- Half of a ring that hides the gap between a robot's elbow and its turning forearm. Two identical halves close round the joint after cabling.
- Datum: elbow axis on the forearm axis; z negative toward the wrist, mm.
- The elbow's neck, radius 70, ends at z -118. It has flats at x ±62 that lean in 1.2° with distance from y = 0.
- M4 tapped holes in each flat, for the +y half: y 18 at z -103, and y 9 at z -111. The pattern repeats after half a turn.
- Inside, a stem of radius 46 turns ±200°.
- Below, a turning collar of radius 70 begins at z -159.5. Its top edge falls to -160.2 at its own split.
- The upper arm passes at y 97.
- Indoors, unloaded. 800 halves a year.

A full ring could not be fitted round a finished joint, so each part is a half ring that stops 0.3 mm short of the split plane.

It continues the neck at radius 70 with a 2.5 mm wall. At the split it runs from z -118.4 to -157.8, and both edges fall 0.7 mm by y 70 so that the mould can open. That leaves 1.0 to 2.4 mm to the turning collar. A lip at the top reaches inward to about radius 60.

Two tabs rise to z -96 and lie on the neck's flats. They are 2.5 mm thick, so at the split their outer faces are at x 64.5, 5.5 mm inside the neck's line, and the screw heads are mostly sunk. At their far edges, y 29, the tabs stand 0.2 mm proud of that line.

The material is PC-ABS V0, moulded with the mould opening along y. The four screw holes run across that direction and would need slides. They are drilled to 4.5 mm in a jig instead.

The model, in CadQuery:

```python
"""Upper collar."""

import math
import cadquery as cq

COVER_WALL = 2.5
DRAFT = 1.2  # unmachined faces lean from the parting
LEAN = math.tan(math.radians(DRAFT))
CLEAR = {3: 3.4, 4: 4.5, 5: 5.5}  # ISO 273 medium
NECK_R = 70
NECK_END = -118
TAB_X = 62
TAB_TOP = -96
TAB_HALF = 29
J4_SEAM = -159

top, bottom = NECK_END - 0.4, J4_SEAM + 0.4


def prism(corners):
    """Corners (y, z) extruded along x, to both sides."""
    return cq.Workplane("YZ").polyline(corners).close().extrude(150, both=True)


def between(x, half, z0, z1):
    """What lies between the two leaning faces at x."""
    return (
        cq.Workplane("XY", origin=(0, 0, z0))
        .polyline([(x, 0), (x - half * LEAN, half), (half * LEAN - x, half), (-x, 0)])
        .close()
        .extrude(z1 - z0)
    )


def ring(i):
    """The neck's cylinder, i inside its skin, with a sloping top."""
    return (
        cq.Workplane("XY", origin=(0, 0, bottom - 10))
        .circle(NECK_R - i)
        .extrude(top - bottom + 20)
        .intersect(prism([(-80, bottom - 9), (80, bottom - 9), (80, top - 0.8 - i), (-80, top + 0.8 - i)]))
    )


tabs = between(TAB_X + COVER_WALL, TAB_HALF, top - 2, TAB_TOP + 5).intersect(
    prism([(-5, top - 3), (40, top - 3), (40, TAB_TOP - 0.8), (-5, TAB_TOP)])
)
opening = cq.Workplane("XY", origin=(0, 0, top - 5)).circle(TAB_X - 2).extrude(10)

region_top = TAB_TOP + 10
region = prism([
    (0.3, region_top - 80 * 0.01),
    (0.3, bottom + 80 * 0.01),
    (130, bottom - 50 * 0.01),
    (130, region_top + 50 * 0.01),
])

# screw holes, square to the leaning faces
holes = (
    cq.Workplane(cq.Plane(origin=(TAB_X, 0, 0), xDir=(-LEAN, 1, 0), normal=(1, LEAN, 0)))
    .workplane(offset=-0.5)
    .pushPoints([(18, -103), (9, -111)])
    .circle(CLEAR[4] / 2)
    .extrude(COVER_WALL + 1.5)
)

result = (
    ring(0)
    .union(tabs)
    .cut(ring(COVER_WALL))
    .cut(opening)
    .cut(between(TAB_X, TAB_HALF, top - 5, TAB_TOP + 5))
    .intersect(region)
    .cut(holes)
    .cut(holes.mirror("YZ"))
)
```
